- Joins a sprung landing leg to the plywood frame of a 40 kg drone.
- Datum: centre of the post's lower face; x outboard, y fore and aft, z up.
- Below: a leg strip 5 thick, which runs on to the opposite post, 170 inboard, and is held by two M6 x 20 screws of class 10.9 at y = ±9, tightened to 11 N m.
- Inboard: a frame 4 thick, its face at x = -7, its lower edge about 13 above the datum at the front legs and 22 at the rear ones. A cross wall stands 20 away along y. Behind the post a plywood strut, 24 wide and 6 thick, runs across to the opposite frame, its underside 58 above the datum.
- Worst landing: 0.9 kN up at a foot 145 outboard and 63 along y. At the post's edge the strip bends with 124 N m.
- 240 a year. Grass, dust and fuel vapour.

Prying matters more here than weight. If the post had to hold the whole 124 N m, the strip would lever on its outer edge, 7 mm from the screws, and pull each with 124,000 / 7 / 2 = 8.9 kN. Tightened to 11 N m, they hold about 9 kN, so the joint is at its limit.

The threads must bear that in aluminium. I tap them 18 deep, and the screws engage 15 mm, two and a half diameters.

The post is 6061-T6 flat bar, 35 x 14, sawn to 85 and drilled in a jig; nothing on it needs milling. At 35 wide it gives both screws a broad seat and stays clear of the cross wall. Its length puts at least 63 mm against the frame, where 0.9 kN is 0.4 MPa of shear in the glue. But the foot stands 63 along y and twists the bond with 57 N m, which brings its corners to 2.4 MPa. Plywood shears between its plies at 2 to 3 MPa, so the bond is at its limit too.

Prying adds to that: 0.9 kN at 152 from the frame is 137 N m. When both feet land, the strip ties the two posts together below and the strut keeps them apart 61 higher up, each with 2.2 kN. On one foot more of it reaches the bond, so two M4 screws at 40 and 76 up guard the bond against peeling. They could not hold the whole: the lower one would be pulled with about 3 kN, too much for its head in 4 mm of plywood. I would still pull one to failure, with the load where the foot stands, and not fly on a joint that gives way below 0.9 kN.

The part in FreeCAD (millimetres):

```python
"""Leg post, drawn upside down: its lower, bolted face lies at z = 0, and the post runs toward -Z."""

import FreeCAD as App
import Part
from FreeCAD import Vector

PITCH = {3: 0.5, 4: 0.7, 5: 0.8, 6: 1}
POST_T = 14
LEG_POST = (35, 85)
POST_SCREWS = {"wing": (40, 50), "leg": (40, 76), "belly": (27, 40)}  # from the bolted end
LEG_BOLTS = 18
POST_THREAD = 18
LEG_SCREW = (6, 20)  # thread and length; class 10.9, tightened to 11 N m


def tapped(d, depth):
    """A blind thread down from z = 0, drilled three pitches deeper."""
    core, bottom = (d - PITCH[d]) / 2, depth + 3 * PITCH[d]
    thread = Part.makeCylinder(d / 2, depth, Vector(0, 0, -depth))
    drill = Part.makeCylinder(core, bottom - depth, Vector(0, 0, -bottom))
    tip = Part.makeCone(0, core, 0.6 * core, Vector(0, 0, -bottom - 0.6 * core))
    return thread.multiFuse([drill, tip])


width, length = LEG_POST
screws = POST_SCREWS["leg"]
bolts = (-LEG_BOLTS / 2, LEG_BOLTS / 2)
d = LEG_SCREW[0]
thread_l = POST_THREAD

piece = Part.makeBox(POST_T, width, length, Vector(-POST_T / 2, -width / 2, -length))
for y in bolts:
    piece = piece.cut(tapped(d, thread_l).translated(Vector(0, y, 0)))
for down in screws:
    piece = piece.cut(Part.makeCylinder(2, POST_T, Vector(-POST_T / 2, 0, -down), Vector(1, 0, 0)))

result = piece.removeSplitter()
Part.show(result)
```
